Two ball bearings, 12 x 28 x 8, stand 14 mm apart on a 12 mm shaft in a robot's wrist, and something must keep their inner rings at that distance. The inner rings are about 17 mm across at their faces; the housing round them is bored to 28 mm and doesn't turn. Tooth forces push along the shaft with up to 210 N, the shaft turns at up to 1,930 rpm, and there is grease all round. Each robot has two such shafts, so 1,200 pieces are needed a year.

Only the inner rings may be touched, since they turn and the outer rings don't. A plain sleeve does that. At 16 mm outside it stays within the 17 mm ring faces, clear of the shields, with 6 mm to the housing. The 12.2 mm bore slides over the shaft without a fit of its own.

The length of 14 mm is the one size that matters, and both ends must be square so that the rings aren't tilted. I turn it from C45 bar and part it off. Between their broken edges the faces run from 12.8 to 15.4 mm and have an area of π/4 x (15.4² - 12.8²) = 58 mm², so 210 N gives about 3.6 MPa and no hardening is needed. The edges are broken by 0.3 mm, which keeps burrs off the ring faces.

The part in FreeCAD (millimetres):

```python
"""Spacer."""

import FreeCAD as App
import Part
from FreeCAD import Vector

SPACER_L = 14

lead = 0.3  # lead-in chamfer
outer = 16 / 2
inner = 12.2 / 2

profile = Part.makePolygon([
    Vector(outer - lead, 0, 0),
    Vector(outer, 0, lead),
    Vector(outer, 0, SPACER_L - lead),
    Vector(outer - lead, 0, SPACER_L),
    Vector(inner + lead, 0, SPACER_L),
    Vector(inner, 0, SPACER_L - lead),
    Vector(inner, 0, lead),
    Vector(inner + lead, 0, 0),
    Vector(outer - lead, 0, 0),
])

result = Part.Face(profile).revolve(Vector(0, 0, 0), Vector(0, 0, 1), 360)
Part.show(result)
```
